This piece carries the spinning core of a flying toy ball and brakes its spin with air. Datum: the axle's axis, and the plane 0.3 mm above the thrust washer (z = 0, up).

- Axle 1.5 mm, held fast by a straight knurl 1.65 mm across. Landings push 90 N up through the 3.5 mm washer.
- Motor 8.5 x 20 mm at y = 6.4, front face at z = 2, shaft down with a 5.04 mm pinion. It gives 1 W of heat.
- Cell 16 x 7 x 22.5 mm at y = -6.6, foot at z = 1, with foam on its inner side. Keep it cool.
- Pod above: skirt radius 13.5 mm from z = 14.5; two 1.2 mm screws from below at x = ±9.3, meeting it at z = 19. A notch in the skirt at +y, 1.2 mm wide and up to z = 16, takes a key that sets the pod's angle.
- Strip carrier: tongue 4.6 x 1.2 x 6 mm, barbed outward, entering upward at y = -36.8 from z = -8.8. A 3.3 mm light strip passes at y = -38.4.
- Balance pin 2.5 x 6 mm at y = 37, foot at z = -9.5, with a straight knurl 2.7 mm across.
- Propeller below: radius 32.7 mm. Cage: free radius 42.4 mm.

It spins at 3,200 rpm; 500,000 a year.

One PP moulding replaces a chassis, a fan and a flywheel. Six cambered vanes run from a central cup to a 2.2 mm rim at 39.4 mm radius, 3 mm inside the cage. They do not overlap in plan, so a two-plate tool releases them. They are 0.75 mm thick and grow to 1.75 mm where they droop to the rim.

The motor is gripped by six crush ribs on an 8.3 mm circle, which absorb the spread of can sizes. A 5.8 mm hole passes the pinion. A partition shields the cell from the motor's heat; with the two screw towers it also forms the beam that carries the axle's boss in a landing. Vents at the cup's corner let air out.

A tab hangs from the rim to z = -8.8. It holds the carrier's tongue behind a ledge, with a window for pushing the barb back. The light strip lies in a channel behind two lips that resist the spin. The balance pin has its own press socket opposite.

The part in build123d (millimetres):

```python
"""Vane rotor."""

import functools
from math import cos, radians, sin, tan
from build123d import *

DRAFT, FINE_DRAFT = 1, 0.6
SLOPE, FINE_SLOPE = tan(radians(DRAFT)), tan(radians(FINE_DRAFT))
WALL, FLOOR = 0.75, 1  # of the core's mouldings
LEAD_IN = 0.3
STANDING = (Align.CENTER, Align.CENTER, Align.MIN)
ROTOR_Z = 43
MOTOR_Z = 45
BOARD_Z = 83
SCREW_HOLE_D = 1.5
COUNTERBORE_D = 2.5
SOCKET_D = 4
SCREW_FLOOR = 1
AXLE_D = 1.5
AXLE_PRESS_D = AXLE_D - 0.02
AXLE_RUN_D = AXLE_D + 0.2
WASHER_D = 3.5
MODULE = 0.4
PINION_TEETH = 10
GEAR_TEETH = 22
MOTOR_Y = MODULE * (PINION_TEETH + GEAR_TEETH) / 2
CUP_R, CUP_WALL, CUP_HIGH, CUP_CORNER, CUP_PARTING, CUP_DRAFT = 14.4, 0.8, 16, 2.5, 10.5, 1.2
RIM_R, RIM_WIDE, RIM_HIGH, RIM_Z = 39.4, 2.2, 2.2, 0.7
VANES, VANE_ANGLE = 6, 9
VANE_ROWS = [(11.5, (-5.3, 7.1), (0.2, 14.9), 0.3, WALL), (18, (-6.6, 5.6), (0.8, 14.5), 0.5, WALL),
             (25, (-6.9, 4), (1.7, 13.3), 0.6, WALL), (31, (-6.2, 2.4), (2.8, 10.8), 0.5, 0.95),
             (35, (-5, 1.4), (3.9, 6.8), 0.3, 1.35), (38.1, (-3.1, 0.75), (4.4, 0.8), 0.1, 1.75)]
TRIM_HOLES, TRIM_HOLE_D = [(2.4, -20), (3.2, -28.5)], 2.4
CUP_VENT_WIDE, CUP_VENT_HIGH, CUP_VENT_ANGLE = 1.3, 4.2, 39
TAB_WIDE, TAB_THICK, TAB_LONG = 7, 4.4, 8.8
CHANNEL_WIDE, LIPS_GAP = 4, 2.6  # the light strip lies sunk in the tab, behind two lips
TONGUE_WIDE = 4.6
TONGUE_THICK = 1.2
TONGUE_LONG = 6
TONGUE_PLAY = 0.1
TONGUE_Y = -36.8
BARB_WIDE = 1.4
LEDGE_Z = 4.3
AXLE_BOSS_D, AXLE_BOSS_HIGH, THRUST_LAND = 3.8, 9, 0.3
MOTOR_SEAT_DEEP, PINION_HOLE_D, SEAT_LAND, SEAT_PRESS, GUIDE_PLAY = 6, 5.8, 2.8, 0.06, 0.2
CRUSH_RIBS, CRUSH_RIB_D, CRUSH_RIB_LONG, CRUSH = 6, 1.2, 4, 0.2
POD_SCREW_X, TOWER_HIGH, POD_KEY_WIDE = 9.3, 19, 1
PARTITION_Y, RIB_ROOT = -1.4, 1.3
CELL_Y, CELL_RIB_X, CELL_RIB_HIGH, CELL_PLAY = -6.6, 3, 14, 0.2  # the cell balances the motor
WEIGHT_D = 2.5
WEIGHT_R = 37
WEIGHT_ANGLE = 90
WEIGHT_Z = -9.5
STRIP_THICK = 0.2
STRIP_TAIL_R = 9.5
STRIP_TAIL = 3.9
UPPER_BENDS = [(3, 40), (71, 34), (12, 16)]
LOWER_BENDS = [(3, 48), (195, 12)]
MOTOR_D = 8.5
CELL_THICK = 7
CELL_WIDE = 16
BOARD_THICK = 0.8
FPC_SLOT_Z = 0.35
BOARD_TOP = BOARD_Z + BOARD_THICK
STRIP_Z = BOARD_TOP + FPC_SLOT_Z
TAB_Y = -(RIM_R + 0.05 - TAB_THICK / 2)


def polar(radius, angle):
    return radius * cos(radians(angle)), radius * sin(radians(angle))


def pair(x):
    return Locations((x, 0), (-x, 0))


def around(count, *shapes, start=0):
    """A circular pattern of solids about z."""
    return [shape.rotate(Axis.Z, start + k * 360 / count, transform=True) for k in range(count) for shape in shapes]


def drafted(d, z0, z1, slope=SLOPE):
    """A round post or core pin, d across at z0, that narrows by the draft toward z1."""
    way = 1 if z1 > z0 else -1
    plane = Plane(origin=(0, 0, z0), z_dir=(0, 0, way))
    return Solid.make_cone(d / 2, d / 2 - abs(z1 - z0) * slope, abs(z1 - z0), plane)


def press_seat(d, z0, z1):
    """A drafted guide from its mouth at z0, and a straight press fit for a part d across that stops at z1."""
    way, grip_r, guide_r = (1 if z1 > z0 else -1), (d - SEAT_PRESS) / 2, d / 2 + GUIDE_PLAY
    return turned((0, z1), (grip_r, z1), (grip_r, z1 - way * SEAT_LAND), (guide_r, z1 - way * (SEAT_LAND + 2 * LEAD_IN)),
                  (guide_r + abs(z1 - z0) * SLOPE, z0), (0, z0))


def turned(*corners):
    """A body of revolution about z. A corner is (r, z) or (r, z, fillet radius)."""
    with BuildPart() as body:
        with BuildSketch(Plane.XZ) as section:
            Polygon(*[corner[:2] for corner in corners], align=None)
            for r, z, radius in (corner for corner in corners if len(corner) == 3):
                fillet(section.vertices().sort_by_distance((r, z))[0], radius)
        revolve()
    return body.part


def camber_line(row):
    """Three points on the middle line of a vane's or blade's section."""
    _, first, last, camber, _ = row
    first, last = Vector(first), Vector(last)
    return first, (first + last) / 2 + (last - first).normalized().rotate(Axis.Z, 90) * camber, last


def aerofoil(rows):
    """A cambered plate with round edges, along +x."""
    with BuildPart() as plate:
        for row in rows:
            with BuildSketch(Plane.YZ.offset(row[0])):
                SlotArc(Edge.make_three_point_arc(*camber_line(row)), row[-1])
        loft()
    return plate.part


def catch_window():
    """Opens the tab's outer wall behind the strip from the barb's ledge upward, so that a pin can push the barb back."""
    y, z, top = TONGUE_Y - TONGUE_THICK / 2, LEDGE_Z - TAB_LONG, RIM_Z + RIM_HIGH
    with BuildPart() as window:
        with BuildSketch(Plane.XY.offset(z)), Locations((0, y)):
            Rectangle(BARB_WIDE + 0.4, TAB_THICK - TONGUE_THICK, align=(Align.CENTER, Align.MAX))
        extrude(amount=top - z, taper=-3.5)
    return window.part


def channel_y():
    """The floor of the tab's channel, just behind the light strip."""
    return strip_line().bounding_box().min.Y + 0.05


def strip_lips():
    """A dovetail through the rim. The strip is pressed in past its lips, which hold it against the spin."""
    y, wide, gap = channel_y(), CHANNEL_WIDE / 2 - 0.1, LIPS_GAP / 2
    with BuildPart() as dovetail:
        with BuildSketch(Plane.XY.offset(RIM_Z - RIM_HIGH / 2)):
            half = [(wide, y), (wide, y - 2 * STRIP_THICK), (gap, y - 4 * STRIP_THICK), (gap, y - TAB_THICK / 2)]
            Polygon(*half[::-1], *[(-x, y) for x, y in half], align=None)
        extrude(amount=2 * RIM_HIGH)
    return dovetail.part


def motor_seat():
    """About the motor's axis. Only its crush ribs grip the can, and the pinion passes through its floor."""
    seat_z, guide_r = MOTOR_Z - ROTOR_Z, MOTOR_D / 2 + GUIDE_PLAY
    top, rib_top = seat_z + MOTOR_SEAT_DEEP, seat_z + CRUSH_RIB_LONG
    with BuildPart() as seat:
        add(turned((guide_r - 0.1, FLOOR / 2), (guide_r + WALL + 0.35, FLOOR / 2), (guide_r + WALL + 0.15, top), (guide_r + 0.15, top),
                   (guide_r, seat_z), (PINION_HOLE_D / 2, seat_z), (PINION_HOLE_D / 2, seat_z - FLOOR), (guide_r - 0.15, seat_z - FLOOR)))
        with PolarLocations((MOTOR_D - CRUSH + CRUSH_RIB_D) / 2, CRUSH_RIBS, 30):
            add(turned((0, seat_z), (CRUSH_RIB_D / 2, seat_z), (CRUSH_RIB_D / 2, seat_z + SEAT_LAND), (CRUSH_RIB_D / 2 - 0.1, rib_top), (0, rib_top + 1)))
    return seat.part


def cup_ribs():
    """The cell's pocket, the webs of the towers and the key that sets the pod, trimmed to the cup's wall."""
    root, outward = Plane.XY.offset(FLOOR / 2), (Align.MIN, Align.CENTER)
    with BuildPart() as ribs:
        with BuildSketch(root):
            with Locations((CELL_RIB_X, CELL_Y - CELL_THICK / 2), (-CELL_RIB_X, CELL_Y - CELL_THICK / 2)):
                Rectangle(RIB_ROOT, CUP_R, align=(Align.CENTER, Align.MAX))
            for x, y in ((CELL_WIDE / 2 + CELL_PLAY, CELL_Y), (POD_SCREW_X, 0)):
                with Locations((0, y)), PolarLocations(x, 2):
                    Rectangle(CUP_R, RIB_ROOT, align=outward)
        extrude(amount=CELL_RIB_HIGH - FLOOR / 2, taper=FINE_DRAFT)
        with BuildSketch(root), Locations((0, MOTOR_Y + MOTOR_D / 2 + WALL + 0.1)):
            Rectangle(POD_KEY_WIDE + 2 * FINE_SLOPE * CUP_HIGH, CUP_R, align=(Align.CENTER, Align.MIN))
        extrude(amount=CUP_HIGH - LEAD_IN - FLOOR / 2, taper=FINE_DRAFT)
        add(turned((0, 0), (CUP_R - 2, 0), (CUP_R - CUP_WALL / 2, CUP_CORNER), (CUP_R - CUP_WALL / 2, CUP_HIGH), (0, CUP_HIGH)), mode=Mode.INTERSECT)
    return ribs.part


@functools.cache
def strip_line():
    """The back of the light strip, from its upper end in the top of the pod, past the rim, to its lower end beside the axle under the propeller: (y, z) with the cup's underside at z = 0."""
    with BuildLine() as line:
        last = Line((-STRIP_TAIL_R, STRIP_Z - ROTOR_Z), (-STRIP_TAIL_R - STRIP_TAIL, STRIP_Z - ROTOR_Z))
        for radius, turn in UPPER_BENDS:
            last = JernArc(last @ 1, last % 1, radius, turn)
        last = Line(last @ 1, ((last @ 1).X, -TAB_LONG - 1))
        for radius, turn in LOWER_BENDS:
            last = JernArc(last @ 1, last % 1, radius, turn)
    return Plane.YZ * Wire(line.edges())


with BuildPart() as rotor:
    add(around(VANES, aerofoil(VANE_ROWS), start=VANE_ANGLE - 90))
    # Two holes lighten the vane behind the light strip
    with Locations(*TRIM_HOLES):
        Cylinder(TRIM_HOLE_D / 2, CUP_HIGH, align=STANDING, mode=Mode.SUBTRACT)
    # Cup
    lean = tan(radians(CUP_DRAFT))
    waist = CUP_R + (CUP_HIGH - CUP_PARTING) * lean
    add(turned((0, 0), (waist - CUP_PARTING * lean, 0, CUP_CORNER), (waist, CUP_PARTING), (CUP_R, CUP_HIGH), (0, CUP_HIGH)))
    add(turned((0, FLOOR), (CUP_R - CUP_WALL - CUP_HIGH * SLOPE, FLOOR, CUP_CORNER - WALL), (CUP_R - CUP_WALL, CUP_HIGH),
               (0, CUP_HIGH)), mode=Mode.SUBTRACT)
    with BuildSketch(), PolarLocations(CUP_R, VANES, CUP_VENT_ANGLE - 90):
        Rectangle(2 * CUP_CORNER + 0.6, CUP_VENT_WIDE)
    extrude(amount=CUP_VENT_HIGH, taper=1, mode=Mode.SUBTRACT)
    # Rim
    with BuildSketch(Plane.XZ), Locations((RIM_R - RIM_WIDE / 2, RIM_Z)):
        RectangleRounded(RIM_WIDE, RIM_HIGH, 0.6)
    revolve()
    # The motor stands beside the axle
    with Locations((0, MOTOR_Y)):
        Cylinder(MOTOR_D / 2 + GUIDE_PLAY + 0.1, FLOOR, align=STANDING, mode=Mode.SUBTRACT)
        add(motor_seat())
    # A partition keeps the motor's heat from the cell. With the towers it is the beam that bears the axle's boss
    with BuildSketch(Plane.XY.offset(FLOOR / 2)), Locations((0, PARTITION_Y)):
        Rectangle(2 * POD_SCREW_X, RIB_ROOT)
    extrude(amount=TOWER_HIGH - 2, taper=FINE_DRAFT)
    add([*cup_ribs().solids(), drafted(AXLE_BOSS_D, 0, AXLE_BOSS_HIGH), drafted(WASHER_D, 0, -THRUST_LAND)])
    add(turned((0, -THRUST_LAND), (AXLE_PRESS_D / 2, -THRUST_LAND), (AXLE_PRESS_D / 2, SEAT_LAND - THRUST_LAND),
               (AXLE_RUN_D / 2, AXLE_BOSS_HIGH), (0, AXLE_BOSS_HIGH)), mode=Mode.SUBTRACT)
    # Towers for the pod's screws
    with pair(POD_SCREW_X):
        add(drafted(SOCKET_D + 2 * SLOPE * TOWER_HIGH, 0, TOWER_HIGH))
        add(drafted(COUNTERBORE_D + 2 * SLOPE * TOWER_HIGH, 0, TOWER_HIGH - SCREW_FLOOR), mode=Mode.SUBTRACT)
        Cylinder(SCREW_HOLE_D / 2, TOWER_HIGH, align=STANDING, mode=Mode.SUBTRACT)
    # Tab with the socket for the strip carrier
    with BuildSketch(Plane.XY.offset(RIM_Z + 0.2)), Locations((0, TAB_Y)):
        RectangleRounded(TAB_WIDE, TAB_THICK, 0.5)
    extrude(amount=-(TAB_LONG + RIM_Z + 0.2), taper=FINE_DRAFT)
    # A wedge fills the gap between the tab and the vane over it
    for y, rise in ((TAB_Y + TAB_THICK / 2, 2.2), (TAB_Y - 0.4, 0.5)):
        with BuildSketch(Plane.XZ.offset(-y)), Locations((0, RIM_Z + 0.2)):
            Polygon((-TAB_WIDE / 3, 0), (TAB_WIDE / 2, 0), (TAB_WIDE / 2, rise), align=None)
    loft(ruled=True)
    with BuildSketch(Plane.XY.offset(RIM_Z - RIM_HIGH / 2)), Locations((0, channel_y())):
        Rectangle(CHANNEL_WIDE, TAB_THICK, align=(Align.CENTER, Align.MAX))
    extrude(amount=-TAB_LONG, taper=-FINE_DRAFT, mode=Mode.SUBTRACT)
    with BuildSketch(Plane.XY.offset(-TAB_LONG)), Locations((0, TONGUE_Y)):
        Rectangle(TONGUE_WIDE + 2 * TONGUE_PLAY, TONGUE_THICK + 2 * TONGUE_PLAY)
    extrude(amount=TONGUE_LONG + 0.5, taper=FINE_DRAFT, mode=Mode.SUBTRACT)
    add([catch_window(), strip_lips()], mode=Mode.SUBTRACT)
    # Socket for the balance weight
    with Locations(polar(WEIGHT_R, WEIGHT_ANGLE)):
        top, r = RIM_Z + RIM_HIGH / 2 + 0.1, WEIGHT_D / 2 + GUIDE_PLAY + WALL
        add(turned((0, WEIGHT_Z - WALL), (r, WEIGHT_Z - WALL, 0.6), (r + 0.25, RIM_Z), (r + 0.23, top), (0, top)))
        add(press_seat(WEIGHT_D, top + RIM_HIGH, WEIGHT_Z), mode=Mode.SUBTRACT)

result = rotor.part
```
